We need a lift-off top for the wiring tray of a trailer socket. It sheds spray and completes the cable gland. Datum: z 0 is the tray's rim and the cable's axis; y 0 is the bulkhead's back face, with the cable leaving toward minus y. All in mm.

The tray's outline is bowed: half-width 32 at y 0, 32.5 at y -12, 30.8 at y -33.5, corners R3. Its rim has a rebate 1 in from the outside and 1.5 deep. The bulkhead carries a step 1 long, 31 half-width, top at z 9.2.

Two bosses at x ±27, y -12 end at z 6 and take 2.9 x 9.5 pan-head screws, head 5.5 x 2.4. The clamp inside rises to z 6.8. Two switch terminals, at x ±19.6 to ±23.6, reach back from the bulkhead to y -5.7, with their tops at z 8.4.

The gland's lower half is 19.8 outside and 15 inside, from y -33.5 to -49.5, for an M20 x 2 nut. A 35 x 14 wiring label goes on top. Range -30 to 80 °C; 50,000 a year.

The cover has to close three edges without a gasket: the rim, the bulkhead and the gland. A PA6 moulding does this with laps at the first two and a butt joint at the gland. Its features draw straight up or down, so a two-plate mould is enough. For this the lip's inner face leans 1° outward toward its foot; leaning 1° inward, it would leave an undercut of 0.02 mm on the core.

A lip 1.3 mm deep drops into the tray's rebate and leaves 0.2 mm below it, so the rims meet first. At the front the roof laps 1 mm over the bulkhead's step, where 0.8 mm of roof remains. Elsewhere the roof is 1.5 mm, or 1.2 mm under the label and over the switch terminals, and the sides are 2 mm. The roof's underside at z 8.5 clears the clamp by 1.7 mm, but would clear the switch terminals by only 0.1 mm. Moulding tolerance can use that up, and the roof would then rest on them before the rims meet. So the roof has a pocket 0.3 mm deep over each terminal, 5 mm wide and running from the lap to y -6.2. That leaves 1.2 mm of roof and a gap of 0.4 mm.

Screw seats lie at z 7.6, so a 2.4 mm head ends flush with the top at z 10. Cones under the seats carry the clamping force down to the bosses.

The half spigot carries grooves that continue the lower half's helix, and the nut then binds both. About 1.2 mm of wall is left under the thread. The label sits in a recess 0.3 mm deep.

The part in FreeCAD (millimetres):

```python
"""Cover."""

import FreeCAD as App
import Part
from FreeCAD import Vector
from math import radians, sqrt, tan

DRAFT, WALL = 1, 2
TOP = 10
TRAY_L, HALF_W, WIDEST, FRONT_HALF, CORNER_R = 33.5, 32, 32.5, 30.8, 3
RIM = 1
REBATE = 1.5
ROOF = 1.5
LAP = 1
LAP_TOP = 9.2
BOSS_X = 27
BOSS_Y = -12
BOSS_TOP = 6
CLEAR_D = 3.4
SEAT_D = 7
SEAT_Z = 7.6
LABEL_W, LABEL_L, LABEL_Y = 35.5, 14.5, -17
SWITCH_X, POCKET_W, POCKET_H, POCKET_END = 21.6, 5, 0.3, -6.2
THREAD_D, THREAD_P, THREAD_H, SPIGOT_D, SPIGOT_L, SPIGOT_BORE, SPIGOT_MOUTH = 20, 2, 1.3, 19.8, 16, 15, 15.4
SLOPE = tan(radians(DRAFT))


def polygon(points):
    return Part.makePolygon(points + points[:1])


def outline(i, z):
    """The bowed outline at height z, set in by i, with its corners at the cable end rounded."""
    r, front = CORNER_R - i, i - TRAY_L
    start, bulge = Vector(HALF_W - i, 0, z), Vector(WIDEST - i, BOSS_Y, z)
    side = Part.Circle(start, bulge, Vector(FRONT_HALF - i, front, z))
    # the corner's arc touches the bowed side at end and the cable end's wall at foot
    y = front + r
    x = side.Center.x + sqrt((side.Radius - r) ** 2 - (y - side.Center.y) ** 2)
    centre = Vector(x, y, z)
    outward = (centre - side.Center).normalize()
    end = centre + outward * r
    middle = centre + (outward + Vector(0, -1, 0)).normalize() * r
    foot = Vector(x, front, z)
    start2, bulge2, end2, middle2, foot2 = [Vector(-p.x, p.y, p.z) for p in (start, bulge, end, middle, foot)]
    curves = [
        Part.Arc(start, bulge, end),
        Part.Arc(end, middle, foot),
        Part.LineSegment(foot, foot2),
        Part.Arc(foot2, middle2, end2),
        Part.Arc(end2, bulge2, start2),
        Part.LineSegment(start2, start),
    ]
    return Part.Wire([c.toShape() for c in curves])


def walled(inset, z, edge=0):
    """The bowed outline of tray and cover, set in by inset and drafted from the seam to z, where its edge is rounded."""
    block = Part.makeLoft([outline(inset, 0), outline(inset + abs(z) * SLOPE, z)], True, True)
    if edge:
        rounded = [e for e in block.Edges if abs(e.CenterOfMass.z - z) < 1e-4 and e.CenterOfMass.y < -1]
        block = block.makeFillet(edge, rounded)
    return block


def half_spigot(side):
    """Half of the spigot with its right-hand thread: side 1 above the seam, -1 below."""
    r, major, root = SPIGOT_D / 2, THREAD_D / 2, THREAD_D / 2 - THREAD_H
    profile = polygon([Vector(root, 0, -0.2), Vector(major, 0, -0.95), Vector(major, 0, 0.95), Vector(root, 0, 0.2)])
    helix = Part.Wire(Part.makeHelix(THREAD_P, 0.6 * THREAD_P, r).Edges)
    groove = helix.makePipeShell([profile], True, True)
    groove = groove.rotated(Vector(0, 0, 0), Vector(0, 0, 1), 72)

    section = [(SPIGOT_BORE / 2, 0.2 - WALL), (r - 0.6, 0.2 - WALL), (r - 0.6, 0), (r, 0.6), (r, SPIGOT_L - 1.4),
               (r - 1.4, SPIGOT_L), (SPIGOT_MOUTH / 2, SPIGOT_L), (SPIGOT_BORE / 2, SPIGOT_L - 1.6)]
    face = Part.Face(polygon([Vector(0, y, z) for y, z in section]))
    spigot = face.revolve(Vector(0, 0, 0), Vector(0, 0, 1), 180)
    for turn in range(SPIGOT_L // THREAD_P):
        spigot = spigot.cut(groove.translated(Vector(0, 0, THREAD_P * (turn + (1 + side) / 4) + 0.8)))

    turned = App.Rotation(Vector(0, 0, -side), Vector(side, 0, 0), Vector(0, -1, 0))
    return spigot.transformed(App.Placement(Vector(0, -TRAY_L, 0), turned).toMatrix())


def lap(play=0):
    """The step on the bulkhead that the cover's roof and sides lie over."""
    sections = []
    for z, grow in ((LAP_TOP, 0), (-REBATE, (LAP_TOP + REBATE) * SLOPE)):
        x, y = HALF_W - RIM + play + grow, LAP + play + grow
        sections.append(polygon([Vector(-x, -y, z), Vector(x, -y, z), Vector(x, y, z), Vector(-x, y, z)]))
    return Part.makeLoft(sections, True, True)


def make_cover():
    cover = walled(0, TOP, 0.8)
    cover = cover.fuse(walled(RIM + 0.15, 0.2 - REBATE))  # lip in the tray's rebate
    # inside the lip the hollow widens toward the foot, so that the lip draws off the core
    inside_lip = Part.makeLoft([outline(WALL, 0), outline(WALL - REBATE * SLOPE, -REBATE)], True, True)
    for hollow in (walled(WALL, TOP - ROOF, 0.6), inside_lip, lap(0.1)):
        cover = cover.cut(hollow)
    for x in (-SWITCH_X, SWITCH_X):  # pockets in the roof over the switch terminals
        cover = cover.cut(Part.makeBox(POCKET_W, -LAP - POCKET_END, POCKET_H + 1,
                                       Vector(x - POCKET_W / 2, POCKET_END, TOP - ROOF - 1)))
    cover = cover.cut(Part.makeBox(THREAD_D, 3 * WALL, REBATE,
                                   Vector(-THREAD_D / 2, -TRAY_L - 1.5 * WALL, -REBATE)))
    cover = cover.fuse(half_spigot(1))
    cover = cover.cut(Part.makeCylinder(SPIGOT_BORE / 2, WALL + 2,
                                        Vector(0, WALL + 1 - TRAY_L, 0), Vector(0, -1, 0)))
    for x in (-BOSS_X, BOSS_X):
        cover = cover.fuse(Part.makeCone(SEAT_D / 2, SEAT_D / 2 + 1.5, TOP - ROOF - BOSS_TOP,
                                         Vector(x, BOSS_Y, BOSS_TOP)))
    for x in (-BOSS_X, BOSS_X):
        cover = cover.cut(Part.makeCylinder(CLEAR_D / 2, TOP - BOSS_TOP, Vector(x, BOSS_Y, BOSS_TOP)))
        cover = cover.cut(Part.makeCylinder(SEAT_D / 2, TOP - SEAT_Z + 1, Vector(x, BOSS_Y, SEAT_Z)))
    cover = cover.cut(Part.makeBox(LABEL_W, LABEL_L, 0.6,
                                   Vector(-LABEL_W / 2, LABEL_Y - LABEL_L / 2, TOP - 0.3)))
    # the back leans by half the draft
    low, high = -5, TOP + 5
    back = Part.Face(polygon([
        Vector(-40, -0.1 + low * SLOPE / 2, low),
        Vector(-40, 5, low),
        Vector(-40, 5, high),
        Vector(-40, -0.1 + high * SLOPE / 2, high),
    ])).extrude(Vector(80, 0, 0))
    return cover.cut(back).removeSplitter()


result = make_cover()
Part.show(result)
```
